Each drive wheel of a delivery robot hangs from a block that slides up and down on two guides. Datum: the axle's centre, in the plane of the guides.

- Two ball bushes, 21 outside and 57 long, stand upright 45 mm either side of the axle and are glued in.
- The axle is 15 mm with a flat on its underside, 6.5 from its centre. It must come out downward with the wheel.
- A steel clamp, 40 × 25 × 10 with two 5.5 holes 26 apart, presses on that flat from below.
- The brake's body begins 15 mm outboard; the wheel's middle is 61 mm outboard.
- Springs, 22 inside and 26 outside, press down round the bushes from 22.5 above the axle.
- Rubber stops lie 42.5 below the axle at rest; the block meets them after dropping 20.
- Loads: 700 N bump at the wheel, 12 N m motor torque.
- Yearly need: 4,000.

The block is 120 × 30 × 45 mm, sawn from 6061 flat bar, so only bores, seat, recess and threads are left for the mill. At 4,000 a year that avoids a casting tool, and the bores that matter would need machining anyway.

Thirty millimetres of width leaves 4.5 mm of wall round each 21 mm bush bore, and the length leaves the same at the ends. The bores are reamed, with 0.5 mm chamfers to lead the bushes in. The bushes stand 12 mm proud of the top, which centres the springs.

The axle's seat is bored at 15 mm, then opened from below with a 15.5 mm mouth, so axle and wheel drop out without touching the guides. A 42 mm wide recess takes the clamp. Its roof is 6 mm below the axle's centre, and the flat is at 6.5. The clamp therefore meets the flat first and keeps a 0.5 mm gap, so the two M5 screws really grip. The flat takes the motor's torque.

The part in FreeCAD (millimetres):

```python
"""Wheel carrier. The axle is laid into its seat from below, and the clamp presses on its flat."""

import math
import FreeCAD as App
import Part
from FreeCAD import Vector

SIDES = (-1, 1)
PITCH = {3: 0.5, 4: 0.7, 5: 0.8, 6: 1, 12: 1, 16: 1}
AXLE_D = 15
AXLE_FLAT = 6.5
CARRIER_L = 120
CARRIER_W = 30
CARRIER_H = 45
GUIDE_X = 45
CLAMP, CLAMP_SCREW, CLAMP_GAP, CLAMP_THREAD = (40, 25, 10), 13, 0.5, 12
BUSH_D = 21


def tan(degrees):
    return math.tan(math.radians(degrees))


def block(x0, x1, y0, y1, z0, z1):
    return Part.makeBox(abs(x1 - x0), abs(y1 - y0), abs(z1 - z0), Vector(min(x0, x1), min(y0, y1), min(z0, z1)))


def tapped_hole(at, along, d, depth):
    """A blind thread with its countersink, core hole and drill point."""
    core, drilled = (d - PITCH[d]) / 2, depth + 3 * PITCH[d]
    countersink = Part.makeCone(d / 2 + 0.3, d / 2, 0.3, at, along)
    thread = Part.makeCylinder(d / 2, depth - 0.3, at + along * 0.3, along)
    core_hole = Part.makeCylinder(core, drilled - depth, at + along * depth, along)
    drill_point = Part.makeCone(core, 0, core * tan(31), at + along * drilled, along)
    return countersink.multiFuse([thread, core_hole, drill_point])


CLAMP_SCREWS = [(k * CLAMP_SCREW, 0) for k in SIDES]
EDGE = 0.5
RECESS_W, RECESS_TOP, MOUTH_W = CLAMP[0] + 2, CLAMP_GAP - AXLE_FLAT, AXLE_D + 0.5

part = block(-CARRIER_L / 2, CARRIER_L / 2, -CARRIER_W / 2, CARRIER_W / 2, -CARRIER_H / 2, CARRIER_H / 2)
for k in SIDES:
    part = part.cut(Part.makeCylinder(BUSH_D / 2, 2 * CARRIER_H, Vector(k * GUIDE_X, 0, -CARRIER_H)))
part = part.cut(Part.makeCylinder(AXLE_D / 2, 2 * CARRIER_W, Vector(0, -CARRIER_W, 0), Vector(0, 1, 0)))

mouths = [e for e in part.Edges if isinstance(e.Curve, Part.Circle)]
part = part.makeChamfer(EDGE, [e for e in mouths if abs(e.Curve.Center.z) > 1 or e.Curve.Center.y > 1])

for w, top in ((RECESS_W, RECESS_TOP), (MOUTH_W, 0)):
    part = part.cut(block(-w / 2, w / 2, -CARRIER_W, CARRIER_W, -CARRIER_H, top))
for x, y in CLAMP_SCREWS:
    part = part.cut(tapped_hole(Vector(x, y, RECESS_TOP), Vector(0, 0, 1), 5, CLAMP_THREAD))

result = part.removeSplitter()
Part.show(result)
```
